Guide the 9.95 mm ground steel rod of an air cylinder through a 5.1 mm stroke at up to 500 mm/s, from -20 to 80 °C, without copper-based metals or PTFE. Measured from the body's front face, the part sits in a 19.3 mm recess 4.8 deep and a 17 mm hole that ends at 8; a snap ring, 16.7 inside, lies from 2.4 to 3.6, and a wiper (neck 11.7, heel 13.2 across and 1.5 wide) has its heel starting at 2.1. A return spring, 12.8 inside and 15 outside, must be centred and seated at 8, where it pushes forward with 23 N, and inside the spring the moving piston comes as near as 17.9, or 16.8 with its soft stop crushed; we need 5,000 a year.

With bronze and lined bushes excluded, the rod runs directly in hard-anodised 6061-T6. The part is turned, with pilot and rod bore cut in one chucking so that they share an axis.

The bore is 10 mm, which leaves 0.05 of play before assembly; the press fit closes the bore by about 0.01, so the rod runs with about 0.04. Its lands span 12 mm, with a grease groove 10.6 across between them. To get that length I let a tail, 12.2 across and 8 long, run back inside the spring. It centres the coils and ends at 16 mm, 1.9 short of the piston at full stroke and 0.8 with the soft stop crushed.

The pilot is 17.05 for a press fit in the 17 mm hole. A 19 mm flange sets the depth and clears the recess, so only the pilot centres the part. The spring pushes outward, and the flange would meet the snap ring after 0.2 mm. The nose tapers from 15.4 to 15 and passes through the ring. The wiper snaps into a 13.2 groove behind an 11.8 mouth.

The part in CadQuery (millimetres):

```python
"""Collar. z runs from the nose to the tail, which centres the spring.

z = 0 is the nose's end, COLLAR_Y behind the body's front face; names that end in _Y are depths behind that face.
"""

import cadquery as cq

LEAD_IN = 0.3
EDGE = 0.2
PRESS_FIT = 0.05  # 0.014 at the least
END_PLAY = 0.2
RECESS_D = 19.3
RING_T = 1.2
SNAP_RING_Y = 2.4
ROD_SIZE = 10
COLLAR_Y = 0.3
NOSE_D, NOSE_ROOT_D, NOSE_R = 15, 15.4, 0.5
NOSE_LENGTH = SNAP_RING_Y + RING_T + END_PLAY - COLLAR_Y
MOUTH_D, MOUTH_EDGE = 11.8, 0.1
MOUTH_DEPTH = 1.8
WIPER_GROOVE_D, WIPER_GROOVE_W = 13.2, 1.6
FLANGE_D, FLANGE_T = RECESS_D - 0.3, 1  # clear of the recess: only the pilot centres the collar
PILOT_SIZE = 17
PILOT_D = PILOT_SIZE + PRESS_FIT
FRONT_WALL_Y = 8
TAIL_D, TAIL_LENGTH = 12.2, 8
GREASE_GROOVE_D, GREASE_GROOVE_Y = 10.6, 6  # as wide as the wiper's groove
COLLAR_SEAT = FRONT_WALL_Y - COLLAR_Y
COLLAR_LENGTH = COLLAR_SEAT + TAIL_LENGTH


def section(*points):
    """Half section of a round piece, from (diameter, place along the axis) points."""
    return cq.Workplane("XZ").polyline([(d / 2, z) for d, z in points]).close()


def disc(diameter, start, width):
    """Round cutter for a bore or groove."""
    return cq.Workplane("XY", origin=(0, 0, start)).circle(diameter / 2).extrude(width)


def rims(piece, *places):
    """The circular edges at the given (diameter, z) places."""
    circles = piece.edges("%CIRCLE")
    return circles.filter(
        lambda e: any(abs(2 * e.radius() - d) < 1e-3 and abs(e.Center().z - z) < 1e-3 for d, z in places)
    )


flange_end = NOSE_LENGTH + FLANGE_T
groove_end = MOUTH_DEPTH + WIPER_GROOVE_W
collar = (
    section((0, 0), (NOSE_D, 0), (NOSE_ROOT_D, NOSE_LENGTH), (FLANGE_D, NOSE_LENGTH), (FLANGE_D, flange_end), (PILOT_D, flange_end),
            (PILOT_D, COLLAR_SEAT), (TAIL_D, COLLAR_SEAT), (TAIL_D, COLLAR_LENGTH), (0, COLLAR_LENGTH))
    .revolve(360, (0, 0, 0), (0, 1, 0))
    .cut(disc(ROD_SIZE, 0, COLLAR_LENGTH))
    .cut(disc(MOUTH_D, 0, groove_end))
    .cut(disc(WIPER_GROOVE_D, MOUTH_DEPTH, WIPER_GROOVE_W))
    .cut(disc(GREASE_GROOVE_D, GREASE_GROOVE_Y - COLLAR_Y, WIPER_GROOVE_W))
)
collar = rims(collar, (NOSE_D, 0)).fillet(NOSE_R)
collar = rims(collar, (MOUTH_D, 0)).chamfer(MOUTH_EDGE)
collar = rims(collar, (PILOT_D, COLLAR_SEAT), (TAIL_D, COLLAR_LENGTH), (ROD_SIZE, COLLAR_LENGTH)).chamfer(LEAD_IN)
collar = rims(collar, (FLANGE_D, flange_end)).chamfer(EDGE)

result = collar
```
